- A toy puppy's fixed eyeball, with a glossy face, seen through a 24 mm round opening that looks 45 degrees outward and 8 degrees up.
- Datum: the eyeball's centre.
- Lids sweep over it on an inner radius of 18.4 mm. Their 1.5 mm axle lies on the left-to-right line through the centre. It enters from the nose side and ends 2.7 mm short of the centre.
- A flat frame stands 0.85 mm behind the centre. At 12.5 mm outward it has a screw hole 5 mm below and a 1.5 mm peg, 2 mm long, 5 mm above. The other eye's frame is the mirror image.
- On the nose side, a moving lever comes within 6.0 mm of the centre, and the end of the lids' drive pin within 5.7 mm.
- A poking finger presses with 50 N.
- 200,000 a year, left and right together; one tool for both is wanted.

One tool can serve both sides if half a turn about the eye's fore-and-aft axis makes a left one into a right one. So everything is symmetrical above and below the centre. Two equal bosses stand 13 mm up and down, each with a 1.6 mm hole. One takes the screw and the other the frame's peg, and they swap on the opposite eye.

The ball's radius is 17.8 mm, which leaves 0.6 mm under the lids. Only the visible part needs to be round. The opening spans about 38 degrees each way, so it shows the ball up to 17.8 x sin 46° = 12.8 mm above the centre. The body is cut off at about 15 mm above and below, and at just under 5 mm toward the nose, clear of the lever and the pin.

It is a 1.2 mm thick ABS shell, open at the back, from a polished cavity. A 1.7 mm notch in the rear edge carries the lids' axle, and the frame closes it. A poke passes through the rim and bosses into the frame.

Beyond their holes the bosses are solid and at least 4 mm thick, over three times the wall, so they leave sink marks on the ball. At 12.5 mm outward and 5 mm up and down, where the frame has its screw hole and peg, the marks would lie in plain view, about 9 and 25 degrees from the middle of the opening. So the bosses stand only 1 mm outward and 13 mm up and down, which is 44 degrees or more from that middle and out of sight. There they run into the flat walls above and below, and no thin blade of mould steel is needed between.

The frame's designer is asked to move the screw hole to 1 mm outward and 13 mm above the centre, and the peg to 1 mm outward and 13 mm below it. The screw goes above because below, its head would strike the gear case behind the left eye.

CAD program (build123d, mm):

```python
"""Eye."""

import math
from build123d import *

THIN = 1.2
RIB_DRAFT = 0.6
BOSS = 4.2
PILOT = 1.6
PLAY = 0.2
EYE = (10.7, -48.3, 116.6)  # centre of the left eyeball, on the lids' axis
EYE_R = 17.8
EYE_INSIDE, EYE_HIGH = 6, 15.2  # where the hidden part of an eyeball ends
EYE_BOSS = (1, 13)  # outward and above or below the centre, where sink marks are out of sight
FRAME_Y = EYE[1] + 0.85
GEAR_PIN = 1.5


def polar(start, length, angle):
    return start[0] + length * math.cos(math.radians(angle)), start[1] + length * math.sin(math.radians(angle))


def heading(a, b):
    return math.degrees(math.atan2(b[1] - a[1], b[0] - a[0]))


def cut(*shapes):
    add(list(shapes), mode=Mode.SUBTRACT)


def keep(shape):
    add(shape, mode=Mode.INTERSECT)


def peg(a, b, d, draft=0.0):
    """A round peg or hole from a to b: d across at b, and wider toward a by its draft."""
    way = Vector(b) - Vector(a)
    plane = Plane(a, z_dir=way)
    if not draft:
        return Solid.make_cylinder(d / 2, way.length, plane)
    return Solid.make_cone(d / 2 + way.length * math.tan(math.radians(draft)), d / 2, way.length, plane)


def pilot(mouth, way, depth=6.0, d=None):
    """The hole that a screw goes into, with draft, or a plain one for a pin; either has a lead-in."""
    mouth, way = Vector(mouth), Vector(way)
    hole = peg(mouth, mouth + way * depth, d) if d else peg(mouth, mouth + way * depth, PILOT - 2 * depth * math.tan(math.radians(RIB_DRAFT)), RIB_DRAFT)
    return hole.fuse(peg(mouth - way * 0.05, mouth + way * 0.3, (d or PILOT) - 0.05, 35))


def rib(x, y, z, axis, draft=RIB_DRAFT):
    """A block with draft along the axis (0, 1, 2): its sizes hold at the second value of that pair and grow toward the first."""
    spans, ends = (x, y, z), []
    u, v = (k for k in range(3) if k != axis)
    for at, grow in zip(spans[axis], (abs(spans[axis][1] - spans[axis][0]) * math.tan(math.radians(draft)), 0)):
        us, vs = ((min(spans[k]) - grow, max(spans[k]) + grow) for k in (u, v))
        ends.append([tuple({axis: at, u: us[i], v: vs[j]}[k] for k in range(3)) for i, j in ((0, 0), (1, 0), (1, 1), (0, 1))])
    sides = [[ends[0][k - 1], ends[0][k], ends[1][k], ends[1][k - 1]] for k in range(4)]
    return Solid(Shell([Face(Wire.make_polygon(corners)) for corners in ends + sides])).fix()


def bar(a, b, ra, rb=None):
    """The flat outline round two circles."""
    rb = rb or ra
    way, lean = heading(a, b), math.degrees(math.acos((ra - rb) / math.dist(a, b)))
    a1, a2, b1, b2 = polar(a, ra, way + lean), polar(a, ra, way - lean), polar(b, rb, way + lean), polar(b, rb, way - lean)
    return Face(Wire([Edge.make_three_point_arc(a1, polar(a, -ra, way), a2), Edge.make_line(a2, b2), Edge.make_three_point_arc(b2, polar(b, rb, way), b1), Edge.make_line(b1, a1)]))


def eye_body(inset=0.0, back=FRAME_Y - EYE[1]):
    """About the eyeball's centre, looking along -y; the nose's side is -x."""
    radius = EYE_R - inset
    with BuildPart() as part:
        with BuildSketch():
            with BuildLine():
                RadiusArc((0, -radius), (radius, 0), -radius)
                Polyline((radius, 0), (radius, back), (0, back), (0, -radius))
            make_face()
        revolve(axis=Axis.Y)
        keep(rib((EYE_INSIDE - EYE[0] + inset + 0.2, 30), (back, -EYE_R - 1), (inset - EYE_HIGH, EYE_HIGH - inset), 1))
    return part.part


back, (x, z) = FRAME_Y - EYE[1], EYE_BOSS
with BuildPart() as part:
    add(eye_body())
    cut(eye_body(THIN, 3).cut(*[peg((x, -16, side * z), (x, 3, side * z), BOSS - 0.3, RIB_DRAFT) for side in (1, -1)]))
    cut(*[pilot((x, back, side * z), (0, -1, 0), 5.4) for side in (1, -1)])
    with BuildSketch(Plane.YZ):
        add(bar((0, 0), (4, 0), (GEAR_PIN + PLAY) / 2))  # the lids' axle runs in this notch
    extrude(amount=25, both=True, mode=Mode.SUBTRACT)

result = part.part
```
